We need the rear closure of a dry electronics tube on an underwater vehicle, sized for 45 bar, through which most of the leads pass and on which the electronics tray hangs. The tube's end is 160 mm across, with a 145 mm bore 24 mm deep and eight M4 threads on a 153 mm circle. The closure takes two M18 × 1.5 connectors 25 mm wide, four M16 × 1.5 of 23 mm and six M10 × 1 of 16 mm, all screwed in from outside; inside, the tray's two M5 screws sit 22 mm each side of the axis and 20 mm above it, an M5 earth stud 24 mm below it, and a 24 mm zinc anode goes outside; 100 a year.

Twelve connectors set the layout. On a 104 mm circle they stand 26.9 mm apart, so even two 25 mm plugs side by side clear each other by 1.9 mm. The large ports share one half of the circle and the six small ones the other.

The cap is turned from a sawn disc of 6061, drilled and tapped from both sides, and then anodised, except under the earth terminals and under the anode, which protects the cap only where it touches bare metal. Its wall is 18 mm thick over a 126 mm recess. As a plain disc held at its edge, it bends with 1.24 × 4.5 × 63² / 18² = 68 MPa; the ports raise that, so a pressure test must confirm it.

A 144.9 mm spigot, 22 mm long, carries two grooves for 3.55 mm O-rings, squeezed by 21%. The second ring is a reserve. The M5 threads for tray, earth and anode are blind, so none of them opens a way for water.

CAD program (build123d, mm):

```python
"""Stern cap. It seats on the tube's end at z = 0, with the sea toward +z; as mounted, +y is up."""

from build123d import *

PITCH = {2.5: 0.45, 3: 0.5, 4: 0.7, 5: 0.8, 6: 1, 8: 1.25, 10: 1.5, 14: 2, 16: 2}  # ISO metric coarse
CLEAR = {2.5: 2.9, 3: 3.4, 4: 4.5, 5: 5.5, 6: 6.6, 8: 9, 10: 11}  # ISO 273 medium
GROOVE = 2.8
PORT = 10
POWER_PORT = 16
SUPPLY_PORT = 18  # M18 x 1.5 for the 400 V connectors, which mate with no other
ANODE_TAP = 8
POD_D = 160
POD_SEAT = 145
POD_PCD = 153
POD_FLANGE, POD_SPIGOT, POD_WALL, POD_RECESS, POD_PORT_R, POD_PORTS = 14, 22, 18, 126, 52, 12
POD_SQUEEZED = 2.8
POD_GROOVE = 4.8
POD_GROOVES = (3, 12)
TRAY_SCREW = (22, 20)
EARTH_AT = (0, -24)
HANGING = (Align.CENTER, Align.CENTER, Align.MAX)
FLIP = Rot(180, 0, 0)


def outline(*corners, radius=0):
    """A closed outline. A corner's third number rounds it, or chamfers it if negative."""
    with BuildSketch(mode=Mode.PRIVATE) as sketch:
        Polygon(*[c[:2] for c in corners], align=None)
        for corner in corners:
            size = corner[2] if len(corner) > 2 else radius
            vertex = sketch.vertices().sort_by_distance((*corner[:2], 0))[0]
            if size > 0:
                fillet(vertex, size)
            elif size < 0:
                chamfer(vertex, -size)
    return sketch.sketch


def section(*corners):
    """The half section of a turned piece from (diameter, z) corners; a third number chamfers the corner."""
    return Plane.XZ * outline(*[(c[0] / 2, c[1], -c[2] if len(c) > 2 else 0) for c in corners])


def groove(d, root, z, width=GROOVE):
    """The corners of a groove from z upward."""
    return [(d, z), (root, z), (root, z + width), (d, z + width)]


def circle_of(pcd, count, z=0, start=0, turn=Rot()):
    return [Rot(0, 0, start + 360 * k / count) * Pos(pcd / 2, 0, z) * turn for k in range(count)]


def drill(places, d, depth):
    with Locations(*places):
        Cylinder(d / 2, depth, align=HANGING, mode=Mode.SUBTRACT)


def tap(places, d, depth, pitch=None):
    """A blind thread, with its core hole three pitches deeper."""
    pitch = pitch or PITCH[d]
    drill(places, d, depth)
    drill(places, round(d - pitch, 1), depth + 3 * pitch)


POD_PORT_PLACES = circle_of(2 * POD_PORT_R, POD_PORTS, POD_FLANGE, 180 / POD_PORTS)
POD_POWER_PORTS, POD_SUPPLY_PORTS = (6, 7, 10, 11), (8, 9)  # for the thrusters; in the stern cap, for 400 V to the pump and from the tether
POD_FLOOR = POD_FLANGE - POD_WALL
supply_ports = POD_SUPPLY_PORTS
studs = [EARTH_AT]

spigot = POD_SEAT - 0.1
grooves = [corner for z in POD_GROOVES for corner in groove(spigot, POD_SEAT - 2 * POD_SQUEEZED, z - POD_SPIGOT, POD_GROOVE)]
with BuildPart(mode=Mode.PRIVATE) as cap:
    revolve(section((0, POD_FLOOR), (POD_RECESS, POD_FLOOR), (POD_RECESS, -POD_SPIGOT, 0.5), (spigot, -POD_SPIGOT, 1), *grooves, (spigot, 0), (POD_D, 0, 0.4), (POD_D, POD_FLANGE, 0.4), (0, POD_FLANGE)), Axis.Z)
    drill(circle_of(POD_PCD, 8, POD_FLANGE), CLEAR[4], POD_FLANGE)
    for k, port in enumerate(POD_PORT_PLACES):
        drill([port], SUPPLY_PORT if k in supply_ports else POWER_PORT if k in POD_POWER_PORTS else PORT, POD_WALL)
    tap([Pos(0, 0, POD_FLANGE)], 5, ANODE_TAP)
    tap([Pos(*xy, POD_FLOOR) * FLIP for xy in ((-TRAY_SCREW[0], TRAY_SCREW[1]), TRAY_SCREW, *studs)], 5, 10)

result = cap.part
```
